An emergency stop button sits on the side of a hollow steel post on a pallet truck, where nobody can reach behind the 3 mm wall. The post has a 34 mm round opening with four M4 threads around it, on a 48 mm square; its flat face ends 32 mm from the opening's centre. The button has a 22 mm threaded neck with an anti-turn key to IEC 60947-5-1, a 42 mm head and a nut 27 mm across flats. Something must carry the button there, take a slap from an open hand, and let a fitter change the wired button from outside. The truck has one such place, so 150 are needed a year.

The button cannot be tightened inside a closed post, so it is first fitted to a separate plate in the open. Plate, button and nut then go in together: the nut measures 31 mm over its corners and passes the 34 mm opening.

The plate is 2 mm S235, laser cut and painted, with no bends. The paint is yellow, because ISO 13850 asks for a yellow background behind the red head, and the post's black would not give one. The plates are therefore painted apart from the posts, before the buttons are fitted. At 62 mm square it ends 1 mm inside the post's flat face and laps the opening by 14 mm all round, so a slap on the button presses the plate against the post and does not load the screws.

Its 22.5 mm hole has a notch 3.2 mm wide for the button's key, which stops the button from turning. The four 4.5 mm screw holes lie 34 mm from the centre, outside the 42 mm head, so a key reaches the screws with the button in place. Corners are rounded to 4 mm.

The part in CadQuery (millimetres):

```python
"""Stop plate, painted yellow as the background of the red button."""

import cadquery as cq

CLEAR = {3: 3.4, 4: 4.5, 5: 5.5, 6: 6.6, 8: 9, 10: 11}  # ISO 273 medium
BUTTON_HOLE_D = 22.5
BUTTON_NOTCH = (3.2, 13)  # IEC 60947-5-1 key notch: width, reach from the centre
BUTTON_PLATE_T = 2
STOP_PLATE = (62, 62)
STOP_SEATS = [(x, y) for x in (-24, 24) for y in (-24, 24)]


def button_holes(body):
    """22 mm holes with the notch that keeps a switch from turning."""
    return (
        body.faces(">Z").workplane(origin=(0, 0, 0))
        .hole(BUTTON_HOLE_D)
        .faces(">Z").workplane(origin=(0, BUTTON_NOTCH[1] / 2, 0))
        .rect(*BUTTON_NOTCH)
        .cutThruAll()
    )


plate = cq.Workplane("XY").rect(*STOP_PLATE).extrude(-BUTTON_PLATE_T).edges("|Z").fillet(4)
plate = button_holes(plate)

result = (
    plate.faces(">Z").workplane(origin=(0, 0, 0))
    .pushPoints(STOP_SEATS)
    .hole(CLEAR[4])
)
```
